This pinion turns on a fixed pin inside a servo's gear train and passes torque from one wheel to the next. Heights count from the underside of the wheel that drives it.

1. Pin: hardened steel, 2 mm, greased.
2. Driving wheel: brass, 1 mm thick, underside at 0. It is fixed to this part and its hole can be shaped to suit.
3. Driven wheel: 49 teeth, module 0.3, 20°, shifted -0.4, at 9 mm between axes; its teeth lie from 1.3 to 2.6 mm.
4. A bush ends at -0.05 mm, and another gear starts at 2.9 mm.
5. Stall torque 0.037 N·m; speed about 3,400 rpm.
6. 30,000 a year.

At 9 mm between axes the mating wheel leaves 2 × 9 / 0.3 - 49 = 11 teeth. A shift of +0.4 avoids undercut at that count.

The root circle is 2.79 mm and the bore 2.015 mm, so only 0.39 mm of wall remains. That leaves no place for a separate bush. The pinion itself is therefore phosphor bronze and runs directly on the steel pin. It is turned and hobbed.

Over the first 1 mm the teeth are turned down to 3.6 mm. This stub presses into a toothed hole in the wheel, and the step above it sets the depth. Pressing squeezes the thin wall, so the bore is reamed to its final size afterwards.

The length is 2.85 mm, which covers the driven wheel and stays 0.05 mm below the next gear.

CAD program (CadQuery, mm):

```python
"""First pinion. Its thin wall gives way in the wheel, so the bore is reamed to size after pressing."""

from math import acos, cos, pi, radians, sin, tan
import cadquery as cq

WALL = 1.2
LEAD_IN = 0.3
DECK_Z = 17.7  # top of the gear deck
FILM = 0.05
PIVOT_D = 2
FIRST_PINION = (0.3, 11, 0)
PRESSURE_ANGLE, SHIFT, ADDENDUM = 20, 0.4, 0.9  # pinions +SHIFT, wheels -SHIFT; short teeth keep a land of 0.5 modules on this pinion
PIVOT_PLAY = 0.015  # greased, hardened steel in bronze
BUSH_LEN = 2
STUB_ADDENDUM, EDGE_BREAK = 0.1, 0.1  # stub teeth that key a pinion in its wheel
WHEEL_GAP = 0.3  # between wheels that pass over each other: more than two gears can float
FIRST_WHEEL_W = 1
SECOND_WHEEL_W = 1.3


def tip_d(gear, shift):
    return gear[0] * (gear[1] + 2 * ADDENDUM + 2 * shift)


def root_d(gear, shift):
    return gear[0] * (gear[1] - 2.5 + 2 * shift)


def stub_d(pinion):
    return pinion[0] * (pinion[1] + 2 * SHIFT + 2 * STUB_ADDENDUM)


def polar(r, angle):
    return r * cos(angle), r * sin(angle)


MOTOR_Z = DECK_Z - WALL
FIRST_Z = MOTOR_Z + BUSH_LEN + FILM
SECOND_Z = FIRST_Z + FIRST_WHEEL_W + WHEEL_GAP
THIRD_Z = SECOND_Z + SECOND_WHEEL_W + WHEEL_GAP
FIRST_PINION_LEN = THIRD_Z - FILM - FIRST_Z
PIN_BORE = PIVOT_D + PIVOT_PLAY


def tooth_outline(gear, shift):
    """Involute teeth with round roots; one tooth points along +x."""
    module, teeth, thinning = gear
    alpha, pitch = radians(PRESSURE_ANGLE), 2 * pi / teeth
    base_r, tip_r, root_r = module * teeth / 2 * cos(alpha), tip_d(gear, shift) / 2, root_d(gear, shift) / 2
    foot_r = max(base_r, root_r + 0.25 * module)
    mid_r = 0.55 * foot_r + 0.45 * tip_r

    def half_angle(r):
        roll = acos(base_r / r)
        return (pi / 2 + 2 * shift * tan(alpha) - thinning / module) / teeth + tan(alpha) - alpha - tan(roll) + roll

    foot, mid, tip = half_angle(foot_r), half_angle(mid_r), half_angle(tip_r)
    outline = cq.Workplane("XY").moveTo(*polar(foot_r, -foot))
    for k in range(teeth):
        a = k * pitch
        outline = (
            outline
            .threePointArc(polar(mid_r, a - mid), polar(tip_r, a - tip))
            .threePointArc(polar(tip_r, a), polar(tip_r, a + tip))
            .threePointArc(polar(mid_r, a + mid), polar(foot_r, a + foot))
            .threePointArc(polar(root_r, a + pitch / 2), polar(foot_r, a + pitch - foot))
        )
    return outline.close()


def pinion_profile(pinion, length, stub_len):
    """The turned outside of a pinion as (radius, height), from its stub at z = 0 to its working end."""
    tip_r, stub_r, c = tip_d(pinion, SHIFT) / 2, stub_d(pinion) / 2, EDGE_BREAK
    lead_in = LEAD_IN if stub_len > FIRST_WHEEL_W else c  # a thin wheel needs all of its seat
    stub = [(stub_r - lead_in, 0), (stub_r, lead_in), (stub_r, stub_len), (tip_r, stub_len)] if stub_len else [(tip_r - c, 0), (tip_r, c)]
    return [*stub, (tip_r, length - c), (tip_r - c, length)]


pinion = FIRST_PINION
length = FIRST_PINION_LEN
stub_len = FIRST_WHEEL_W
bore = PIN_BORE

# the bore with a lead-in cone at each end
bore_profile = [
    (bore / 2 + EDGE_BREAK, length),
    (bore / 2, length - EDGE_BREAK),
    (bore / 2, EDGE_BREAK),
    (bore / 2 + EDGE_BREAK, 0),
]
blank = (
    cq.Workplane("XZ")
    .polyline([*pinion_profile(pinion, length, stub_len), *bore_profile])
    .close()
    .revolve(360, (0, 0), (0, 1))
)
teeth = tooth_outline(pinion, SHIFT).extrude(length)

result = blank.intersect(teeth)
```
